A mobile sprayer's tank holds 250 kg of liquid and is 910 mm long. It needs a divider 410 mm from its rear end to calm the surge when the machine stops. Taking the middle of the floor as datum, the inside is 787 mm wide and 420 mm high, with upper corners of 150 mm radius. A 25 mm pipe runs lengthwise through the divider's place, 250 mm left of the middle and 22.5 mm above the floor. Liquid is stirred in the front part and drawn off at the rear, so it must pass freely, and the tank must fill and drain completely. The larger part holds about 137 kg; at a 0.65 g stop it pushes with 0.9 kN. The contents are spray chemicals. One tank is built per machine, 300 a year.

The divider must slow a surge without separating stirred liquid from the suction. I use one flat sheet of 1.5 mm stainless steel 304, which withstands the chemicals and can be welded to a tank of the same steel. It is laser-cut to the tank's section with 0.2 mm left at the sides and top for the weld.

Three windows of 180 x 260 mm, with 60 mm corner radii, open about 43% of the area together with the small notches. The 60 mm strips between them and the broad border take the push to the welded edges.

Half-round notches of 35 mm radius sit at the floor, 325 mm to each side, so neither part keeps a puddle. One at the top middle lets air across while filling. A slot 25.2 mm wide, open at the floor, takes the pipe from below.

The part in FreeCAD (millimetres):

```python
"""Tank baffle. The origin is the middle of the floor; x points to the machine's left, y up and z forward."""

import FreeCAD as App
import Part
from FreeCAD import Vector

DECK_Z = 392
TANK_W = 790
TANK_TOP = 815
TANK_R = 150
TANK_T = 1.5
FLOOR_T = 1.5
TANK_Z = DECK_Z + FLOOR_T
PORT_Z = 416
PIPE_D = 25
AGITATOR_X = -250

TANK_H = TANK_TOP - TANK_Z


def upright_edges(shape):
    return [e for e in shape.Edges if e.BoundBox.ZLength > TANK_T / 2]


def tank_section():
    half_w = TANK_W / 2 - TANK_T - 0.2
    height = TANK_H - TANK_T - 0.2
    plate = Part.makeBox(2 * half_w, height, TANK_T, Vector(-half_w, 0, 0))
    top_corners = [e for e in upright_edges(plate) if e.CenterOfMass.y > height / 2]
    return plate.makeFillet(TANK_R - 0.2, top_corners)


def window(x, y, width, height, radius):
    box = Part.makeBox(width, height, TANK_T, Vector(x - width / 2, y - height / 2, 0))
    return box.makeFillet(radius, upright_edges(box))


def pipe_slot(x, reach, width):
    r = width / 2
    arc = Part.Arc(Vector(x + r, reach, 0), Vector(x, reach + r, 0), Vector(x - r, reach, 0)).toShape()
    sides = Part.makePolygon([
        Vector(x - r, reach, 0),
        Vector(x - r, -reach, 0),
        Vector(x + r, -reach, 0),
        Vector(x + r, reach, 0),
    ])
    return Part.Face(Part.Wire([arc, *sides.Edges])).extrude(Vector(0, 0, TANK_T))


cuts = [window(x, TANK_H / 2, 180, 260, 60) for x in (-240, 0, 240)]
for x, y in [(-TANK_W / 2 + 70, 0), (TANK_W / 2 - 70, 0), (0, TANK_H)]:
    cuts.append(Part.makeCylinder(35, TANK_T, Vector(x, y, 0)))  # liquid and air pass
cuts.append(pipe_slot(-AGITATOR_X, PORT_Z - TANK_Z, PIPE_D + 0.2))

baffle = tank_section()
for c in cuts:
    baffle = baffle.cut(c)

result = baffle.removeSplitter()
Part.show(result)
```
